Behind a servo motor's rear wall, this part shelters the resolver and wiring and carries two angled cable connectors. Stations count rearward from its joint with the wall; x runs to the right as seen from behind and y up, both from the motor's axis. The wall offers a pilot 90.96 mm across and 7 long with an 88 x 1.5 O-ring, M4 threads on a 107 circle at the four corners, and a 3 mm dowel at (44, −25.5) standing out 4 mm. The contents reach 33.5 mm back. The connectors stand on top, 49 mm above the axis, at x ±16 and 21 mm back. Each has a flat gasket, a 25.7 mm square base, M3 screws 19.8 mm apart both ways reaching in 4.6 mm, and leads that need a 16 mm passage. The motor's outline is 98 mm square with corners on a 124 circle. Water and oil splash it; 5,000 a year.

A closed cup with thick spots only where screws go is a casting: A356 from a gravity die, parted at the rim, then turned, milled and painted. It is 40 mm deep with a 4 mm end wall, which leaves 2.5 mm behind the contents.

- The top is left thick, about 9 mm under the connectors. The M3 holes end blind inside it, so water can't follow their threads.
- That top is milled flat, because the gaskets need a true face and a drafted side would tilt the connectors.
- The corners are cored 31 mm deep from the rim, which saves metal and avoids thick, slow-cooling lumps. The M4 screws run through these pockets, outside the O-ring.
- Pocket corners of 3.8 mm radius keep about 2.5 mm of outer wall.
- Draft is 0.8° outside and 1.5° inside.

CAD program (build123d, mm):

```python
"""Rear cover."""

import functools
import math
from build123d import *

FLANGE_T = 10
MOUNT_PCD = 115
REGISTER_D = 91
PILOT_L = 7
REGISTER_L = PILOT_L + 0.5
DOWEL_XY = (44, -25.5)
DOWEL_OUT = 4
DOWEL_SLIP_D = 3.1
LEAD = 0.5  # lead-in chamfer
STOCK = 1.3
DRAFT_OUT = 1.5
M3 = 3
M3_TAP = 2.5
M4_CLEAR = 4.5
M4_CBORE = 7.5
M4_SINK = 4.3
BODY = 98
REAR_CORNER_D = 124
LENGTH = 220
RELIEF_PCD = 116
HOUSING_L = 160
SHIELD_T = 10
SHIELD_AT = FLANGE_T + HOUSING_L
COVER_AT = SHIELD_AT + SHIELD_T
COVER_L, COVER_DRAFT = LENGTH - COVER_AT, 0.8
COVER_END_T, COVER_ROOM_D, COVER_PAD_Y, COVER_EDGE, COVER_FLOOR_R = 4, 88.5, 40, 0.8, 2
COVER_PCD, COVER_POCKET, COVER_POCKET_R, COVER_POCKET_L = 107, (10, 19), 3.8, 31
LEAD_HOLE_D, SOCKET_THREAD_L, SOCKET_HOLE_L = 16, 5.5, 6.4  # the screw holes end blind in the pad
SOCKET_X = 16
SOCKET_AT = 201
SOCKET_HOLES = 19.8
SOCKET_SCREWS = [(sx * SOCKET_HOLES / 2, sy * SOCKET_HOLES / 2) for sx, sy in ((1, 1), (-1, 1), (-1, -1), (1, -1))]


def polar(r, angle):
    return r * math.cos(math.radians(angle)), r * math.sin(math.radians(angle))


def circle_of(d, count, start):
    return [polar(d / 2, start + 360 * k / count) for k in range(count)]


def slope(height, angle):
    return height * math.tan(math.radians(angle))


MOUNTS, RELIEFS, COVER_SCREWS = (circle_of(d, 4, 45) for d in (MOUNT_PCD, RELIEF_PCD, COVER_PCD))


def profile(points, plane=Plane.XZ):
    """A closed outline; a third number rounds that corner."""
    with BuildSketch(plane) as sketch:
        with BuildLine():
            Polyline(*[p[:2] for p in points], close=True)
        make_face()
        for x, y, radius in (p for p in points if len(p) > 2):
            fillet(sketch.vertices().sort_by_distance((x, y, 0))[0], radius)
    return sketch.sketch


@functools.cache
def block(width, corner_d, height, draft, top=0.0, edge=0.0):
    """The motor's outline, a square with its corners cut on a circle, drafted from z = 0 up; top adds to its upper side, edge breaks its end."""
    r = corner_d / 2 - slope(height, draft)
    with BuildPart() as part:
        with BuildSketch():
            with Locations((0, top / 2)):
                Rectangle(width, width + top)
        extrude(amount=height, taper=draft)
        if edge:
            chamfer(part.edges().group_by(Axis.Z)[-1], edge)
        end = [(r, height - 1.2 * edge), (r - 1.2 * edge, height)] if edge else [(r, height)]
        revolve(profile([(0, 0), (corner_d / 2, 0), *end, (0, height)]), Axis.Z, mode=Mode.INTERSECT)
    return part.part


def register(face, way):
    """The bore that takes a pilot, from its mouth to its floor."""
    r = REGISTER_D / 2
    return [(r + LEAD, face), (r, face + way * 2 * LEAD), (r, face + way * REGISTER_L)]


@functools.cache
def blind_hole(drill_d, depth, thread_d=0, thread_l=0):
    """A drilled hole down from z = 0, with its point, its chamfer and its thread."""
    r, mouth = drill_d / 2, (thread_d or drill_d) / 2
    thread = [(mouth, -thread_l), (r, -thread_l)] if thread_d else []
    with BuildPart() as hole:
        revolve(profile([(0, 0), (mouth + 0.3, 0), (mouth, -0.3), *thread, (r, -depth), (0, -depth - slope(r, 20))]), Axis.Z)
    return hole.part


def facing(z, way):
    """The plane at z that looks along Z (1) or against it (-1)."""
    return Plane((0, 0, z), (1, 0, 0), (0, 0, way))


def spots(places, z, way):
    return [facing(z, way).location * Pos(x, way * y) for x, y in places]


SOCKET_Z = SOCKET_AT - COVER_AT


@functools.cache
def cover_casting():
    """The die casting: a cup with cored corners, and stock on its rim and its top; it parts at the rim."""
    s, floor = STOCK, COVER_L - COVER_END_T
    with BuildPart() as casting:
        with Locations((0, 0, -s)):
            add(block(BODY, REAR_CORNER_D, COVER_L + s, COVER_DRAFT, slope(COVER_L + s, COVER_DRAFT) + 1, COVER_EDGE))  # the sides lean in by the draft
        with BuildPart(mode=Mode.PRIVATE) as room:
            revolve(profile([(0, -s), (COVER_ROOM_D / 2, -s), (COVER_ROOM_D / 2 - slope(floor + s, DRAFT_OUT), floor, COVER_FLOOR_R), (0, floor)]), Axis.Z)
            extrude(profile([(COVER_PAD_Y, REGISTER_L - s), (COVER_PAD_Y - slope(floor - REGISTER_L, DRAFT_OUT), floor + 0.1, COVER_FLOOR_R), (0, floor + 0.1),
                             (0, COVER_L), (BODY / 2, COVER_L), (BODY / 2, REGISTER_L - s)], Plane.YZ), BODY / 2, both=True, mode=Mode.SUBTRACT)  # pad under the connectors
        add(room.part, mode=Mode.SUBTRACT)
        with BuildPart(mode=Mode.PRIVATE) as pocket:
            with BuildSketch(Plane.XY.offset(-s)):
                Rectangle(*COVER_POCKET)
            extrude(amount=COVER_POCKET_L + s, taper=DRAFT_OUT)
            fillet(pocket.edges().group_by(Axis.Z)[1], COVER_POCKET_R)
            fillet(pocket.edges().group_by(Axis.Z)[-1], COVER_FLOOR_R)
        with PolarLocations(COVER_PCD / 2, 4, 45):
            add(pocket.part, mode=Mode.SUBTRACT)
    return casting.part


top = Plane((0, BODY / 2, SOCKET_Z), (1, 0, 0), (0, 1, 0))
with BuildPart() as cover:
    add(cover_casting())
    split(bisect_by=Plane.XY, keep=Keep.TOP)
    split(bisect_by=top, keep=Keep.BOTTOM)
    revolve(profile([(0, 0), *register(0, 1), (0, REGISTER_L)]), Axis.Z, mode=Mode.SUBTRACT)
    with Locations(*spots(COVER_SCREWS, COVER_L, 1)):
        CounterBoreHole(M4_CLEAR / 2, M4_CBORE / 2, M4_SINK)
    with Locations(*spots([DOWEL_XY], 0, -1)):
        add(blind_hole(DOWEL_SLIP_D, DOWEL_OUT + 3), mode=Mode.SUBTRACT)
    with Locations(top.location), Locations((-SOCKET_X, 0), (SOCKET_X, 0)):
        Hole(LEAD_HOLE_D / 2, BODY / 4)
        with Locations(*SOCKET_SCREWS):
            add(blind_hole(M3_TAP, SOCKET_HOLE_L, M3, SOCKET_THREAD_L), mode=Mode.SUBTRACT)

result = cover.part
```
